In a tape drive, a magnetic head 4 mm deep, 6 mm wide and 22 mm high must follow its track 0.3 mm up and down, carried by this part on two leaf springs and driven by a voice coil of 0.6 N. With x back from the head's face and z from its mid-height, the leaves lie against the part at z = ±6, have 1.45 mm holes at x = 6 and flex from x = 8 on; the coil, 6.6 mm outside and 5.4 mm inside, stands at x = 13.2 with its foot at z = -3.85, and its magnet's rim ends at z = -3.55. The carriage's plate fills z = 2.75 to 4.25 from x = 6.1 back, and 20,000 are needed a year.

The moving part should be light and stiff, and hold its shape so the head stays square to the tape. A precision moulding in PPS-GF40 gives that, 6 mm wide like the head.

It is a C with a shelf. The head is bonded to a column 1.6 mm thick, which passes 0.5 mm in front of the carriage's plate. Arms at top and bottom end at x = 8 and carry the leaves, each on a 1.4 mm peg for bonding.

The shelf is 1.4 mm thick and reaches back under the coil, with a low boss of 5.35 mm to centre it. At 0.6 N the shelf sees 0.6 x 5.2 / 1.96 = 1.6 MPa where it leaves the lower arm.

The part also forms its own stops. The upper arm lies 0.3 mm above the carriage's plate, and the shelf 0.3 mm below the magnet's rim. The mould parts through the pegs, so it needs no slides.

The part in FreeCAD (millimetres):

```python
"""Head holder. The fine stage: it hangs on two flexures, and the voice coil moves it without friction to follow the track.
x runs back from the head's face; z = 0 lies 6.75 below the head's mid-height."""

import FreeCAD as App
import Part
from FreeCAD import Vector

CART_H = 21.5
CART_Z = 11
TAPE_Z = CART_Z + CART_H / 2
HEAD = (4, 6, 22)
HEAD_STROKE = 9
FINE_STROKE = 0.3
CARRIAGE_Z = 10.5
CARRIAGE_T = 1.5
ROOF_Z = 9.5
HEAD_Z = TAPE_Z - HEAD_STROKE / 2 - CARRIAGE_Z
FLEXURE_XS = (8, 19.5)
FLEXURE_ZS = (HEAD_Z - 6, HEAD_Z + 6)
FLEXURE_PEG, FLEXURE_PEGS = 1.4, [(6, 0), (21.2, -1.4), (21.2, 1.4)]
COIL_X = 13.2
COIL_Z = 2.9
COIL_D = 6.6
COIL_BORE = 5.4

(low, high), back, tip, pad, nose = FLEXURE_ZS, HEAD[0] + 1.6, COIL_X + COIL_D / 2, FLEXURE_XS[0], ROOF_Z + CARRIAGE_T + FINE_STROKE

profile = [(HEAD[0], low), (pad, low), (pad, COIL_Z - 1.4), (tip, COIL_Z - 1.4), (tip, COIL_Z), (back, COIL_Z),
           (back, nose), (pad, nose), (pad, high), (HEAD[0], high), (HEAD[0], low)]
outline = Part.makePolygon([Vector(x, -HEAD[1] / 2, z) for x, z in profile])
holder = Part.Face(outline).extrude(Vector(0, HEAD[1], 0))
coil_boss = Part.makeCylinder((COIL_BORE - 0.05) / 2, 0.8, Vector(COIL_X, 0, COIL_Z))
low_peg = Part.makeCylinder(FLEXURE_PEG / 2, 0.6, Vector(*FLEXURE_PEGS[0], low - 0.6))
high_peg = Part.makeCylinder(FLEXURE_PEG / 2, 0.6, Vector(*FLEXURE_PEGS[0], high))

result = holder.multiFuse([coil_boss, low_peg, high_peg]).removeSplitter()
Part.show(result)
```
